- Long side wall of a foosball table. It carries one end of eight rods and ties the cabinet together.
- Datum: middle of the length, lower edge. The cabinet is 1,420 mm long and 404 mm high.
- Rod axes: ±73.5, ±220.5, ±367.5 and ±514.5, at height 365. Each bearing has a 23.8 mm seat, a 52 mm inner flange and a peg, under 4 mm thick and 5 mm long, 19 mm below the axis.
- A 35 mm ball is served by hand at mid-length, above the field.
- Field: 12 mm board, underside at 275, between the goal walls. Two 18 mm beams at ±200, from 206 to 278. Goal walls: 18 mm, front faces at ±592, from 210 to 384. All three reach 5.5 mm into this part.
- M8 bolts: legs at ±632, heights 38 and 166; brackets at ±658, height 362. Tie-rod sleeves, 10 mm: ±276, height 251.
- Loads: a person of 1,000 N sitting on the top edge; 300 N outward at any rod.
- Dry rooms; 6,000 a year.

The outward blow sets the thickness. If only the strip above the field carries 300 N between the brackets, 38 mm MDF sees about 5 MPa at the serving hole. An 18 mm board would see about 24 MPa, close to breaking. The sitter loads the panel on edge, where it is far stronger.

Faced MDF is routed from the inner face: 24 mm bearing holes, blind peg holes, 9 mm bolt holes, 10.5 mm sleeve holes and a 48 mm serving hole, which passes the ball with 13 mm to spare. All grooves are 6 mm deep and 0.5 mm wider than their boards. The cutter leaves 5.5 mm corners, so the goal-wall grooves run on past the board, and each beam groove widens at its foot to let the square beam sit flat.

The panel is then turned over to round the outer edge. Edges have a 1.5 mm radius and the upper corners 8 mm, where people lean.

CAD program (FreeCAD, mm):

```python
"""Side panel."""

import FreeCAD as App
import Part
from FreeCAD import Vector

LENGTH = 1420
SIDE_T = 38
SIDE_H = 404
SIDE_R = 8
BOARD_T = 18
EDGE_R = 1.5
END_X, GOAL_X = 682, 592  # faces toward the field
TOP_H = 378
FIELD_H = 288
SERVE_D, SERVE_H = 48, 353
THIN_T, PITCH_T = 12, 1  # field and chute boards, and the sheet that covers the field
GROOVE, PLAY, ROUTED_R = 6, 0.5, 5.5  # depth, play and corner of all housings
WALL_H = TOP_H + GROOVE
NOTCH_H = 210
BEAM_X, BEAM_DEPTH, BEAM_SINK = 200, 72, 3  # let into the field's underside
BOLT_HOLE = 9
TOP_BOLT, TIE_BOLT = (658, 362), (276, 251)
SIDE_BOLTS_H = (38, 166)
SLEEVE_HOLE = 10.5
LEG_W = 100
LEG_X = END_X - LEG_W / 2
ROD_H = 365
ROD_PITCH = 147
BEARING_XS = [(i - 3.5) * ROD_PITCH for i in range(8)]
BEARING_HOLE = 24
PEG_D, PEG_L, PEG_AT = 4, 5, 19  # keeps the bearing from turning
SLOT_W, DADO_W, FIELD_MID = THIN_T + PLAY, BOARD_T + PLAY, FIELD_H - PITCH_T - THIN_T / 2
BEAM_H = FIELD_MID - THIN_T / 2 + BEAM_SINK - BEAM_DEPTH
SIDE_GROOVES = [((0, FIELD_MID + PLAY / 2), 2 * GOAL_X + BOARD_T, SLOT_W, 0)] + [row for s in (-1, 1) for row in (
    ((s * (GOAL_X + BOARD_T / 2), (NOTCH_H + WALL_H) / 2), WALL_H - NOTCH_H + 2 * GROOVE, DADO_W, 90),
    ((s * BEAM_X, BEAM_H + (BEAM_DEPTH + GROOVE + 1) / 2), BEAM_DEPTH + GROOVE, DADO_W, 90),
    ((s * BEAM_X, BEAM_H + SLOT_W / 2), BOARD_T + 2 * GROOVE, SLOT_W, 0))]
PEG_HOLES = [(x, ROD_H - PEG_AT) for x in BEARING_XS]
SIDE_LEG_BOLTS = [(s * LEG_X, h) for s in (-1, 1) for h in SIDE_BOLTS_H]
TOP_BOLTS, TIE_BOLTS = ([(s * x, h) for s in (-1, 1)] for x, h in (TOP_BOLT, TIE_BOLT))


def housing(middle, length, width, angle):
    block = Part.makeBox(length, width, GROOVE, Vector(-length / 2, -width / 2, -GROOVE))
    corners = [e for e in block.Edges if e.BoundBox.ZLength > GROOVE / 2]
    block = block.makeFillet(ROUTED_R, corners)
    return block.rotated(Vector(0, 0, 0), Vector(0, 0, 1), angle).translated(Vector(*middle, 0))


part = Part.makeBox(LENGTH, SIDE_H, SIDE_T, Vector(-LENGTH / 2, 0, -SIDE_T))
top_corners = [e for e in part.Edges if e.BoundBox.ZLength > SIDE_T / 2 and e.BoundBox.YMin > SIDE_H / 2]
part = part.makeFillet(SIDE_R, top_corners)
part = part.makeFillet(EDGE_R, [e for e in part.Edges if e.BoundBox.ZLength < SIDE_T / 2])

for row in SIDE_GROOVES:
    part = part.cut(housing(*row))

for spots, d, depth in (([(x, ROD_H) for x in BEARING_XS], BEARING_HOLE, SIDE_T),
                        ([(0, SERVE_H)], SERVE_D, SIDE_T),
                        (SIDE_LEG_BOLTS + TOP_BOLTS, BOLT_HOLE, SIDE_T),
                        (TIE_BOLTS, SLEEVE_HOLE, SIDE_T),
                        (PEG_HOLES, PEG_D, PEG_L + 1)):
    part = part.cut([Part.makeCylinder(d / 2, depth, Vector(x, y, -depth)) for x, y in spots])

result = part.removeSplitter()
Part.show(result)
```
